The front of a toy pony's left ear, 100,000 a year. It covers a hollow ear back that belongs to the skull. In the head's frame, x runs left, y back along the muzzle, z up.

The two meet on the plane y = 0.133(z - 15) + 0.33x. The back's outline there is 16, 22, 21 and 12 wide at z 10, 19, 31 and 43, centred on x 19, 20, 22 and 25, with its tip at x 28, z 50.5. Below, the ear stands on the curved forehead.

A 2.2 x 6.5 screw comes from behind at x 22.8, z 34.5. It passes a 1.6 mm floor whose front lies at y 14.6, in a round recess 4.85 across and 1.5 deep. The ear back has no second hole. A child may pull the ear with 90 N.

With a single screw, the ear must be kept from turning by its shape. Its foot is cut to the forehead's curve with 0.15 of clearance, so it comes up against the head as soon as it tries to turn.

It is injection moulded in ABS and drawn along the muzzle. The piece stands up to 3.6 proud of the joint and thins toward the tip. A hollow about 1.3 deep with sloping sides gives it the look of an ear and leaves a 2 mm wall.

A 4.6 mm boss reaches back from the joint to the floor at y 14.6 and sits in its recess. The 1.8 pilot is 5.6 deep and stops about 1.1 short of the visible surface on its axis. That surface slants, so only 0.8 is left at the edge of the pilot's end. The screw has 4.9 in the boss. Counting 3 of full thread, 90 N shears the plastic with 90/(π × 2.2 × 3) = 4.3 MPa.

The part in CadQuery (millimetres):

```python
"""Left ear."""

import math
import cadquery as cq

DRAFT = 0.6
FAIRNESS = 0.06  # how closely a skin follows its sections
SMALL = dict(pilot=1.8, boss=4.6)
HEAD = [  # y, half width, jaw, crown, widest line, fullness below and above it, hollow of the eye
    (-72, 0, -19.5, -19.5, -19.5, 2.3, 2.3, 0),
    (-67, 11.8, -29, -8, -17.5, 2.5, 2.6, 0),
    (-56, 15.3, -31.2, -4, -17, 2.6, 2.6, 0),
    (-42, 18, -32.4, 4.5, -15, 2.5, 2.3, 0.08),
    (-27, 24.8, -34.2, 21.5, -10, 2.5, 2.2, 0.15),
    (-12, 32.5, -35.4, 31, -7, 2.5, 2.4, 0.05),
    (3, 34.8, -36, 33.8, -5, 2.4, 2.35, 0),
    (22, 30.5, -32.8, 27.5, -3, 2.3, 2.25, 0),
    (38, 15.5, -21, 13.5, -3, 2.2, 2.1, 0),
    (46, 0, -3.5, -3.5, -3.5, 2, 2, 0),
]
HEAD_SEAM, HEAD_SEAM_SWEEP = [(-72, 1), (-28, -5), (6, -12), (15, 0), (75, 8)], 0.33  # z, y on the middle plane; it sweeps back toward the cheeks
HEAD_WIDEST = [(-40, 1), (-22, 1), (4, -1), (20, 7), (36, 2)]  # z, how far the widest line lies behind its row
EAR = [(10, 19, 8), (19, 19.7, 11.2), (31, 21.8, 10.3), (43, 25.4, 6), (50.5, 28.2, 0)]  # z, middle, half width
EAR_FRONT, EAR_RECESS, EAR_SCREW = 3.6, [(11.5, 24), (28, 14), (28.6, 32), (27.2, 45.5), (19, 36.5)], (22.8, 34.5)


def tan(degrees):
    return math.tan(math.radians(degrees))


def polar(r, degrees):
    return r * math.cos(math.radians(degrees)), r * math.sin(math.radians(degrees))


def between(table, s):
    """The value at s on straight lines through the table's points."""
    k = min(max(sum(row[0] <= s for row in table), 1), len(table) - 1)
    (a, p), (b, q) = table[k - 1], table[k]
    return p + (q - p) * min(max((s - a) / (b - a), 0), 1)


class Fair:
    """Fair curves through rows of sizes. An end that is shut closes as a dome."""

    def __init__(self, rows, shut=(False, False)):
        self.rows, self.shut, self.span = rows, shut, (-shut[0], shut[1])
        self.t = [self.angle(row[0]) for row in rows]
        steps = [b - a for a, b in zip(self.t, self.t[1:])]
        rates = [[(q - p) / h for p, q in zip(a, b)] for a, b, h in zip(rows, rows[1:], steps)]
        self.bend = [[0] * len(rows[0]) for _ in rows]
        for _ in range(40):
            for k in range(1, len(rows) - 1):
                g, h = steps[k - 1], steps[k]
                self.bend[k] = [(6 * (q - p) - g * a - h * b) / (2 * (g + h)) for p, q, a, b in zip(rates[k - 1], rates[k], self.bend[k - 1], self.bend[k + 1])]

    def angle(self, s):
        share = min(max((s - self.rows[0][0]) / (self.rows[-1][0] - self.rows[0][0]), 0), 1)
        return math.acos(-self.span[0] - (self.span[1] - self.span[0]) * share) if any(self.shut) else share

    def __call__(self, s):
        t = self.angle(s)
        k = min(sum(a <= t for a in self.t), len(self.t) - 1)
        h = self.t[k] - self.t[k - 1]
        u = (t - self.t[k - 1]) / h
        return [p + (q - p) * u - h * h * u * (1 - u) * ((2 - u) * a + (1 + u) * b) / 6 for p, q, a, b in zip(self.rows[k - 1], self.rows[k], self.bend[k - 1], self.bend[k])][1:]

    def stations(self, count, tip=0.035):
        a, b = self.t[0] + tip * self.shut[0], self.t[-1] - tip * self.shut[1]
        turns = [a + (b - a) * k / (count - 1) for k in range(count)]
        shares = [(-math.cos(t) - self.span[0]) / (self.span[1] - self.span[0]) for t in turns] if any(self.shut) else turns
        return [self.rows[0][0] + (self.rows[-1][0] - self.rows[0][0]) * share for share in shares]


def oval(half, low, high, below=2, above=None, mid=None, hollow=0, count=48):
    """Points round a section. Fullness 2 is an ellipse; hollow dents it on both upper diagonals."""
    mid, points = (low + high) / 2 if mid is None else mid, []
    for k in range(count):
        c, s = polar(1, 360 * k / count)
        n = above if s > 0 and above else below
        r = (abs(c) ** n + abs(s) ** n) ** (-1 / n) * (1 - hollow * math.exp(-(((math.degrees(math.atan2(s, abs(c))) - 50) / 22) ** 2)))
        points.append((half * r * c, mid + r * s * (high - mid if s > 0 else mid - low)))
    return points


def skin(rings, inset=0):
    """A smooth solid through rings of points, or the one that lies so far inside it."""
    count, last = len(rings[0]), len(rings) - 1
    centre = lambda ring: sum(ring, cq.Vector()) * (1 / count)
    normal = lambda i, j: (rings[i][(j + 1) % count] - rings[i][j - 1]).cross(rings[min(i + 1, last)][j] - rings[max(i - 1, 0)][j]).normalized()
    way = math.copysign(inset, normal(last // 2, 0).dot(rings[last // 2][0] - centre(rings[last // 2])) * inset)
    moved = [[p - normal(i, j) * way for j, p in enumerate(ring)] for i, ring in enumerate(rings)]
    for i in (0, last):  # flat ends
        axis, middle = (rings[i][0] - rings[i][count // 2]).cross(rings[i][count // 4] - rings[i][3 * count // 4]).normalized(), centre(moved[i])
        moved[i] = [p - axis * axis.dot(p - middle) for p in moved[i]]
    side = cq.Face.makeSplineApprox([ring + ring[:1] for ring in moved], tol=FAIRNESS, minDeg=3)
    rims = sorted(side.Edges(), key=lambda edge: (edge.startPoint() - edge.endPoint()).Length)[:2]
    ends = [cq.Face.makeFromWires(cq.Wire.assembleEdges([rim])) for rim in rims]
    return cq.Solid.makeSolid(cq.Shell.makeShell([side, *ends]))


def spun(profile):
    """A solid of revolution about the ear's screw, from (radius, height) corners; height runs to the muzzle."""
    return (
        cq.Workplane("XY", origin=(EAR_SCREW[0], EAR_BOSS_Y, EAR_SCREW[1]))
        .polyline([(r, -h) for r, h in profile])
        .close()
        .revolve(360, (0, 0, 0), (0, 1, 0))
    )


def boss(d, length, lead):
    """A round boss that widens from its free end."""
    return spun([(0, 0), (d / 2 - lead, 0), (d / 2, lead), (d / 2 + (length - lead) * tan(DRAFT), length), (0, length)])


def bore(d, depth, lead=0.3):
    """A cored hole with a lead-in at its mouth."""
    return spun([(0, -0.2), (d / 2 + lead + 0.2, -0.2), (d / 2, lead), (d / 2 - (depth - lead) * tan(DRAFT), depth), (0, depth)])


def slab(plane, low, high, size=400):
    """All that lies between two heights over a plane."""
    return cq.Workplane(plane).workplane(offset=low).rect(size, size).extrude(high - low)


def head_seam(x, z):
    return between(HEAD_SEAM, z) + HEAD_SEAM_SWEEP * abs(x)


def head_skin(inset=0):
    rows, widest = Fair(HEAD, (True, True)), Fair(HEAD_WIDEST)
    ring = lambda y, half, jaw, crown, mid, below, above, hollow: [cq.Vector(x, y + widest(z)[0] * math.exp(-(((y - 4) / 22) ** 2)), z) for x, z in oval(half, jaw, crown, below, above, mid, hollow)]
    return skin([ring(y, *rows(y)) for y in rows.stations(50)], inset)


def ear_skin():
    """The flat front of the left ear."""
    rows = Fair(EAR, (False, True))

    def ring(z, middle, half):
        depth = EAR_FRONT * min(half / 4, 1) ** 0.5
        points, start = oval(half, -depth, depth, 4, count=40), 10
        return [cq.Vector(middle + x, head_seam(middle + x, max(z, HEAD_SEAM[-2][0])) + y, z) for x, y in points[start:] + points[:start]]

    return skin([ring(z, *rows(z)) for z in rows.stations(26, 0.07)])


EAR_BOSS_Y = head_seam(*EAR_SCREW) + 4.5
EAR_AT = cq.Plane(
    origin=(0, HEAD_SEAM[-2][1], HEAD_SEAM[-2][0]),
    xDir=(1, HEAD_SEAM_SWEEP, 0),
    normal=cq.Vector(1, HEAD_SEAM_SWEEP, 0).cross(cq.Vector(0, HEAD_SEAM[-1][1] - HEAD_SEAM[-2][1], HEAD_SEAM[-1][0] - HEAD_SEAM[-2][0])),
)


def ear_recess():
    """The shallow hollow in the front of the left ear."""
    corners = [cq.Vector(x, head_seam(x, max(z, HEAD_SEAM[-2][0])), z) for x, z in EAR_RECESS]
    points = [EAR_AT.toLocalCoords(p - cq.Vector(0, EAR_FRONT - 1.5, 0)).toTuple()[:2] for p in corners]
    hollow = (
        cq.Sketch()
        .polygon(points + points[:1])
        .vertices(">Y")
        .fillet(0.9)
        .reset()
        .vertices(cq.selectors.BoxSelector((0, 15, -1), (50, 24, 1)))
        .fillet(30)
        .reset()
    )
    return cq.Workplane(EAR_AT).workplane(offset=EAR_FRONT - 1.5).placeSketch(hollow).extrude(2, taper=-25)


def ear_boss():
    return boss(SMALL["boss"], 7, lead=0.3).intersect(slab(EAR_AT, -10, 0.6))


def ear():
    """The front of the left ear: a rim round a shallow hollow, with a screw boss behind."""
    return (
        cq.Workplane(obj=ear_skin())
        .cut(ear_recess())
        .cut(slab(EAR_AT, -60, 0.05, 200))
        .cut(cq.Workplane(obj=head_skin(-0.15)))  # the forehead on which it stands
        .union(ear_boss())
        .cut(bore(SMALL["pilot"], 5.6))
    )


result = ear()
```
